- Job: backs the rubber diaphragm of a water flow switch and passes its movement to a pin.
- Datum: the diaphragm's flat underside, on its axis; depths run into the housing.
- Diaphragm: flat out to 15.5 mm radius, where its rolling fold begins.
- Housing: round room 44 mm across, floor 4.5 mm deep. A 3 mm pressure hole opens in the floor 13 mm from the axis and must never be closed.
- Spring: 4.3 mm inside, 5.5 mm outside, in a 6.5 mm pocket in the floor. It is 10 mm long at rest, from 2.5 to 12.5 mm deep.
- Pin: stainless, 2.5 mm, on the axis, fixed to this part.
- Motion: 2 mm inward to a stop on the floor.
- Load: spring 4.8 to 7.2 N; about 24 N on the stop at 1,000 L/h.
- Environment: heating water to 85 °C, 3 bar on both sides.
- Quantity: 20,000 a year.

I turn it from brass bar: it is all concentric steps, stands in hot water for years, and takes silver solder to the stainless pin.

The rim is 29 mm in diameter, so it carries the flat of the diaphragm and stays 1 mm inside the fold. It is 1.5 mm thick. A 16 mm pad brings the middle to 2.5 mm, which leaves exactly the 2 mm of travel above the 4.5 mm floor. The flow bends the rubber down over the rim's edge at every start, and a sharp corner there would cut into it, so that edge has a 0.5 mm radius. The flat face ends at 14 mm radius, 1.5 mm inside the fold.

The pad is also the stop. When it lands, the rim still stands 1 mm off the floor. The pressure hole begins 11.5 mm from the axis and the pad ends at 8, so the hole stays open.

A 4 mm peg, 2.5 mm long, centres the spring with 0.15 mm of play a side. The 2.6 mm bore runs through disc and peg, which gives the pin 5 mm of soldered length with a 0.05 mm gap.

The part in CadQuery (millimetres):

```python
"""Sensor disc."""

import cadquery as cq

DISC_D = 29
DISC_T = 2.5
DISC_STEPS = (1.5, 16, 4)
SENSOR_PIN_D = 2.5
RIM_R = 0.5  # on the rim's edge against the diaphragm

rim, pad, peg = DISC_STEPS

disc = cq.Workplane("XY")
for d, depth in ((DISC_D, rim), (pad, DISC_T), (peg, 2 * DISC_T)):
    disc = disc.union(cq.Workplane("XY").circle(d / 2).extrude(-depth))
disc = disc.faces(">Z").edges().fillet(RIM_R)  # the rubber bends over this edge
disc = disc.cut(cq.Workplane("XY").circle((SENSOR_PIN_D + 0.1) / 2).extrude(-2 * DISC_T))

result = disc
```
